The cap closes the back of a servo motor over its angle sensor and lets the feedback cable out. Measure from the shaft's axis, y up, with z = 0 on the cover it sits on and z rearward.

- Cover: spigot 54 mm across and 3 mm high, with an O-ring. The outline continues a 60 mm square body whose corners are cut back to 30.5 mm from the axis.
- Four screw heads, 5.6 mm wide and 2.4 high, stand on the cover at (−16.3, 26.7) and its quarter turns.
- M3 × 14 screws hold the cap at the mirrored places; the cover is 4 mm thick there.
- Sensor board: 44 mm across, up to z = 6.7. Loose cores within 24 mm of the axis reach z = 11.2.
- Rubber cable boot in the top flat at x = −2.8, z = 7: it needs a 6.6 mm hole through 4.6 mm of wall.
- Rear end at z = 18 at most; IP54, 100 °C; 20,000 a year.

A closed shell with eight notches is cheap to repeat in a die and slow to mill, so it is cast in A380. Only the joint, the spigot's bore and the holes are machined, and the outside is powder coated black.

The cores reach z = 11.2, so the room ends at 11.3. A 2.2 mm end wall brings the cap to 13.5 mm. Behind the spigot's bore the room is round, 52.8 mm across and narrowing with its draft, except at the top. There a flat stands 25.4 mm from the axis and leans with the outside draft, which gives the boot an even 4.6 mm of wall.

Four notches, 5 mm deep, open from the front round the heads on the cover. Four more, 3 mm deep, sink the cap's own 2.4 mm heads below the rear face. An M3 × 14 screw then has 10.5 mm of cap under its head and 3.5 mm in the 4 mm cover.

The model, in CadQuery:

```python
"""Encoder cap."""

import math
import cadquery as cq

FRAME = 60
FLAT_W = 39  # each flat, between the cut-back corners
CORNER_FLOOR = 30.5  # from the axis: room for the heads of the M5 mounting screws
LOBE_R, ROOT_R = 0.8, 2
CAP_AT = 77.5
BODY_L = 91
CAP_L = BODY_L - CAP_AT
SCREW_X, SCREW_Y = 16.3, 26.7  # a screw in its lobe; each set of four stands like a pinwheel
CASE_SCREWS = [(-SCREW_X, SCREW_Y), (-SCREW_Y, -SCREW_X), (SCREW_X, -SCREW_Y), (SCREW_Y, SCREW_X)]
CAP_SCREWS = [(-x, y) for x, y in CASE_SCREWS]
M3_CLEAR = 3.4
LEAD_IN = 0.4
STOCK = 0.5  # on the machined faces of the die castings
DRAFT, CORE_DRAFT = 1, 3  # degrees
CAST_R = 0.6  # in their inside corners
SPIGOT_D = 54
CAP_SPIGOT_L = 3
CAP_WALL, CAP_ROOM_D, BARB_SEAT = 2.2, 53.2, 25.4  # the seat from the axis
NOTCH_R, FRONT_NOTCH, REAR_NOTCH = 3.2, 5, 3
BOOT_X, BOOT_AT, BOOT_HOLE = -2.8, 84.5, 6.6


def slope(degrees):
    return math.tan(math.radians(degrees))


def body_outline():
    """The sketch of the body's outline, with its corners rounded."""
    a, b = FLAT_W / 2, FRAME / 2
    root = CORNER_FLOOR * math.sqrt(2) - a
    quarter = [(b, a), (root, a), (a, root), (a, b)]
    corners = [(x * c - y * s, x * s + y * c) for c, s in ((1, 0), (0, 1), (-1, 0), (0, -1)) for x, y in quarter]
    return (
        cq.Sketch()
        .polygon(corners + corners[:1])
        .vertices("not(<X or >X or <Y or >Y)")
        .fillet(ROOT_R)
        .reset()
        .vertices("<X or >X or <Y or >Y")
        .fillet(LOBE_R)
        .reset()
    )


def notch_outline(x, y):
    """The sketch of the notch round the screw at x, y, which opens to both faces of its lobe."""
    return (
        cq.Sketch()
        .push([(x + math.copysign(2 * NOTCH_R, x), y + math.copysign(2 * NOTCH_R, y))])
        .rect(6 * NOTCH_R, 6 * NOTCH_R)
        .reset()
        .vertices()
        .fillet(NOTCH_R)
        .reset()
    )


def cap_casting():
    """The encoder cap as it leaves the die; z = 0 lies on the rear cover."""
    room = CAP_L - CAP_WALL + STOCK
    front = cq.Workplane("XY", origin=(0, 0, -STOCK))
    rear = cq.Workplane("XY", origin=(0, 0, CAP_L))
    casting = front.placeSketch(body_outline()).extrude(CAP_L + STOCK, taper=DRAFT)

    cone = cq.Solid.makeCone(CAP_ROOM_D / 2, CAP_ROOM_D / 2 - room * slope(CORE_DRAFT), room, cq.Vector(0, 0, -STOCK))
    barb_wall = (
        cq.Workplane("XY")
        .box(FRAME, FRAME, FRAME, centered=(True, False, True))
        .rotate((0, 0, 0), (1, 0, 0), DRAFT)
        .translate((0, BARB_SEAT, -STOCK))
    )  # an even wall for the boot
    hollow = cq.Workplane(obj=cone).cut(barb_wall).faces(">Z").edges().fillet(CAST_R)
    casting = casting.cut(hollow)

    for x, y in CASE_SCREWS:
        notch = cq.Workplane("XY", origin=(0, 0, -STOCK)).placeSketch(notch_outline(x, y))
        casting = casting.cut(notch.extrude(FRONT_NOTCH + STOCK, taper=CORE_DRAFT))
    for x, y in CAP_SCREWS:
        notch = cq.Workplane("XY", origin=(0, 0, CAP_L)).placeSketch(notch_outline(x, y))
        casting = casting.cut(notch.extrude(-REAR_NOTCH, taper=CORE_DRAFT))
    return casting


seat, deep = SPIGOT_D / 2, CAP_SPIGOT_L + LEAD_IN
spigot = (
    cq.Workplane("XZ")
    .polyline([(0, -1), (FRAME, -1), (FRAME, 0), (seat + LEAD_IN, 0), (seat, LEAD_IN), (seat, deep), (0, deep)])
    .close()
    .revolve(360, (0, 0, 0), (0, 1, 0))
)
screw_holes = (
    cq.Workplane("XY", origin=(0, 0, -1))
    .pushPoints(CAP_SCREWS)
    .circle(M3_CLEAR / 2)
    .extrude(CAP_L + 2)
)
boot_hole = (
    cq.Workplane("XZ", origin=(0, FRAME / 2, 0))
    .center(BOOT_X, BOOT_AT - CAP_AT)
    .circle(BOOT_HOLE / 2)
    .extrude(FRAME / 4)
)
cap = cap_casting().cut(spigot).cut(screw_holes).cut(boot_hole)

result = cap
```
